Moving carriage of a small belt-driven slide that carries a reagent nozzle.
- Datum: mounting plate face y = 0, forward positive; rail axis z = 0; middle of the bearing block x = 0 (mm).
- Bearing block: front face at y = 13, 45 long and 27 high, four M3 threads on a 20 square.
- Nozzle arm: seats at y = 22, root 35 wide and 13 high, M3 screws from the front at x = ±13, z = 0.
- Belt: 6 wide, centred on y = 12.5, underside at z = 19.5. Its clamp plate, 24 × 18, has M3 screws from above at x = ±8, y = 6.5 and 18.5.
- Belt idler: fixed at x = −107, z = 26.4, from y = 8 to 17, with flanges 18 in diameter.
- Sensor flag: on the rear side at y = 13, M3 screws at x = 28 and 40, z = −14.5.
- Rubber stop pins, 14 diameter and 20 long, stand on the plate at x = −111.5 and 132, z = −14. Travel is −81 to 80.
- Belt force 26 N, 38 at peak. Acid drips.
- A cover's inner face is at y = 32.5. 100 a year.

Block, arm, belt, flag and stops all meet here, so I make one milled piece that needs no adjustment between them. It is 6061-T6, black anodised against acid drips.

The body is a 9 mm plate that fills the space from block to arm. Four clearance holes take the block's screws; the arm and the flag screw into M3 threads.

At the top a ledge 35 mm wide reaches back over the bearing block to y = 3. Its upper face is at z = 19.5, so the belt lies on it without being bent aside. It is 5.5 mm thick and clears the block by 0.5. Two of the clamp's threads are in the ledge, the other two in the plate.

The ends set the travel. The left edge is at x = −23.5, 1 mm beyond the bearing block, so the stop pin meets solid aluminium and not the block's seal. Its upper part is cut back to x = −17.5, and so clears the belt's idler by 1.9 mm at the left end of travel. The right edge is at x = 45, which also makes room for the flag.

The model, in build123d:

```python
"""Dosing slide. Forward is -y here: the brief's y = 13 is y = -13."""

import math
from build123d import *

UP = (0, 0, 1)
REAR = (0, 1, 0)
RIGHT = (1, 0, 0)


def grid(first, second):
    return [(a, b) for a in first for b in second]


def pair(half, middle=0):
    return (middle - half, middle + half)


def around(spots, offsets):
    return [(a + u, b + v) for a, b in spots for u, v in offsets]


G_HALF = 20.955  # pipe thread G1/2
PITCH = {3: 0.5, 4: 0.7, 5: 0.8, 6: 1, 10: 1.5, 12: 1.5, 16: 1.5, 22: 1, G_HALF: 1.814}
CLEAR = {3: 3.4, 4: 4.5, 5: 5.5, 6: 6.6, 10: 10.5, 16: 16.5, 22: 22.3}
PLATE = 6
RAIL_12 = dict(w=12, h=8, screw=3, seat=3.5, block_w=27, block_l=45, top=13, under=3, spots=grid(pair(10), pair(10)), tap=3, depth=3.5)
GT2_PLANE = 18.5
CLAMP_SPOTS = grid(pair(8), pair(6))
FLAG_SPOTS = grid(pair(6), [7.5])
DOSE_SLIDE_T, DOSE_LEDGE, DOSE_FLAG = 9, 19.5, (34, -22)
DOSE_BELT_Y = PLATE - GT2_PLANE
DOSE_SLIDE_X = (-23.5, DOSE_FLAG[0] + 11)
DOSE_ARM_W = 35
DOSE_ARM_FIX = grid(pair(13), [0])


def on(way, level, spots, datum=Location(), along=None):
    """Places on the face that looks toward way and lies at level; spots are (x, y), (x, z) or (y, z)."""
    k = [abs(v) for v in way].index(1)
    return [datum * Plane((*s[:k], level, *s[k:]), along or (REAR if k == 0 else RIGHT), way).location for s in spots]


def front(y):
    return Plane.XZ.offset(-y)


def outline(points):
    """A closed sketch through corners (u, v), or (u, v, radius) where they are rounded."""
    corners = []
    for a, b, c in zip(points[-1:] + points[:-1], points, points[1:] + points[:1]):
        p, radius = Vector(*b[:2]), b[2] if len(b) > 2 else 0
        u, v = (Vector(*a[:2]) - p).normalized(), (Vector(*c[:2]) - p).normalized()
        half = math.acos(u.dot(v)) / 2
        reach = radius / math.tan(half)
        corners.append((p + u * reach, p + (u + v).normalized() * (radius / math.sin(half) - radius), p + v * reach) if radius else (p,))
    edges = []
    for this, following in zip(corners, corners[1:] + corners[:1]):
        edges += [Edge.make_three_point_arc(*this)] if len(this) == 3 else []
        edges += [Edge.make_line(this[-1], following[0])] if (this[-1] - following[0]).length > 1e-6 else []
    face = Face(Wire(edges))
    return face if face.normal_at().Z > 0 else -face


def block(x0, x1, y0, y1, z0, z1, mode=Mode.ADD):
    with Locations(((x0 + x1) / 2, (y0 + y1) / 2, (z0 + z1) / 2)):
        Box(abs(x1 - x0), abs(y1 - y0), abs(z1 - z0), mode=mode)


def holes(way, level, spots, d, depth):
    with Locations(*on(way, level, spots)):
        Cylinder(d / 2, depth, align=(Align.CENTER, Align.CENTER, Align.MAX), mode=Mode.SUBTRACT)


def tapped(way, level, spots, m, depth):
    """Blind threads, drilled three pitches deeper."""
    holes(way, level, spots, m, depth)
    holes(way, level, spots, m - PITCH[m], depth + 3 * PITCH[m])


def shifted(spots, du, dv):
    return around(spots, [(du, dv)])


DOSE_CLAMP_SPOTS = shifted(CLAMP_SPOTS, 0, DOSE_BELT_Y)

half, face, foot, (left, right) = DOSE_ARM_W / 2, -RAIL_12["top"], DOSE_FLAG[1] - 3, DOSE_SLIDE_X
with BuildPart() as slide:
    extrude(front(face) * outline([(left, foot), (right, foot), (right, DOSE_LEDGE), (-half, DOSE_LEDGE), (-half, 4, 8), (left, -8)]), DOSE_SLIDE_T)
    block(-half, half, face, -3, RAIL_12["block_w"] / 2 + 0.5, DOSE_LEDGE)
    holes(REAR, face, RAIL_12["spots"], CLEAR[3], DOSE_SLIDE_T)
    holes(REAR, face, DOSE_ARM_FIX, 3, DOSE_SLIDE_T)
    holes(REAR, face, shifted(FLAG_SPOTS, *DOSE_FLAG), 3, DOSE_SLIDE_T)
    holes(UP, DOSE_LEDGE, [s for s in DOSE_CLAMP_SPOTS if s[1] > face], 3, 5.5)
    tapped(UP, DOSE_LEDGE, [s for s in DOSE_CLAMP_SPOTS if s[1] < face], 3, 4.5)

result = slide.part
```
